This part holds the servo motor that turns a ball screw in a film feeder. The screw lies along a flat aluminium deck, and a disc coupling that tolerates little offset joins it to the motor.

Requirements, with heights from the deck:

- Motor axis at 35 mm, in line with the screw.
- Motor: 60 mm square flange, 50 mm pilot, four holes for M5 on a 70 mm circle. It is 95 mm long, weighs 1 kg and hangs from its flange.
- Peak torque 1.9 N·m.
- A moving plate passes overhead at 70 mm.
- The deck has two M6 threads, 84 mm apart across the screw. Between them, 62 mm apart, stand a round 4 mm pin (m6) and a 3.98 mm diamond pin that gives along the line joining the two. Both stand about 6 mm high.
- After service the motor must return to the same line without being set again.
- Yearly number: 20.

Position matters more than strength here: 1.9 N·m over screws 84 mm apart is only 23 N. The pedestal is therefore a 15 mm thick plate on edge, milled from 6061.

The upright is 62 mm wide and ends 67 mm above the deck, 3 mm under the passing plate. The motor's pilot enters a fitted 50 mm bore, with 6 mm of metal left on each side. Four M5 threads go right through.

At the foot the plate widens to 104 mm, giving two ears 18 mm high. An M6 screw goes down through each. The corner between ear and upright has a 4.5 mm radius, which leaves the 10 mm screw head 1.5 mm clear.

Two 4 mm reamed holes in the underside, 62 mm apart, go over the pins in the deck. They bring the axis back after service. The diamond pin slips into an H7 hole, but over the round pin H7 could be 0.012 mm too tight: the pedestal might jam there or pull the pin out of the deck. That hole, at x = -31, is therefore reamed to F7 (4.010 to 4.022 mm). It is at worst 0.002 mm tight, which a push overcomes, and has at most 0.018 mm of play.

CAD program (CadQuery, mm):

```python
"""Motor pedestal. The origin lies on the motor's axis and y points up: the deck is at y = -35. The motor's flange bears on the face z = 15."""

import cadquery as cq

DOWEL_D = 4
SLIP_D = 4.016  # F7, 4.010 to 4.022, drawn at its middle: it goes over the round m6 pin
DOWEL_L = 12
PEDESTAL_T, PEDESTAL_H, PEDESTAL_EAR, PEDESTAL_HOLES, PEDESTAL_PINS = 15, 35, 18, 84, 62
SERVO_200 = {"flange": 60, "length": 95, "pilot": 50, "circle": 70, "screw": 5, "shaft": 14, "reach": 30}
CLEAR = {3: 3.4, 4: 4.5, 5: 5.5, 6: 6.6, 8: 9}
LEAD_IN = 0.5


def mirrored(half):
    """A whole outline from its right half."""
    return half + [(-u, v) for u, v in reversed(half)]


def dowel_hole(body, x, d, depth):
    """Blind reamed hole in the foot, with a lead-in and the drill 3 deeper."""
    mouth = (x, -PEDESTAL_H, PEDESTAL_T / 2)
    foot = cq.Workplane("XZ", origin=mouth)
    return (
        body.copyWorkplane(foot)
        .circle(d / 2)
        .cutBlind(-depth)
        .copyWorkplane(foot)
        .circle(round(d - 0.1, 1) / 2)
        .cutBlind(-(depth + 3))
        .faces("<Y")
        .edges(cq.selectors.NearestToPointSelector(mouth))
        .chamfer(LEAD_IN)
    )


def pedestal(top):
    ear = PEDESTAL_EAR - PEDESTAL_H
    stand = (
        cq.Workplane("XY")
        .polyline(mirrored([(52, -PEDESTAL_H), (52, ear), (31, ear), (31, top)]))
        .close()
        .extrude(PEDESTAL_T)
        .edges("|Z")
        .fillet(4.5)
    )
    stand = (
        stand.copyWorkplane(cq.Workplane("XZ", origin=(0, ear, PEDESTAL_T / 2)))
        .pushPoints([(-PEDESTAL_HOLES / 2, 0), (PEDESTAL_HOLES / 2, 0)])
        .circle(CLEAR[6] / 2)
        .cutBlind(PEDESTAL_EAR)
    )
    stand = dowel_hole(stand, -PEDESTAL_PINS / 2, SLIP_D, DOWEL_L / 2 + 1)
    return dowel_hole(stand, PEDESTAL_PINS / 2, DOWEL_D, DOWEL_L / 2 + 1)


def servo_seat(body, servo, depth):
    """Fitted bore, H7, with a lead-in, and the screw holes around it."""
    face = cq.Workplane("XY", origin=(0, 0, depth))
    return (
        body.copyWorkplane(face)
        .circle(servo["pilot"] / 2)
        .cutBlind(-depth)
        .faces(">Z")
        .edges(cq.selectors.RadiusNthSelector(-1))
        .chamfer(LEAD_IN)
        .copyWorkplane(face)
        .polarArray(servo["circle"] / 2, 45, 360, 4)
        .circle(servo["screw"] / 2)
        .cutBlind(-depth)
    )


result = servo_seat(pedestal(32), SERVO_200, PEDESTAL_T)
```
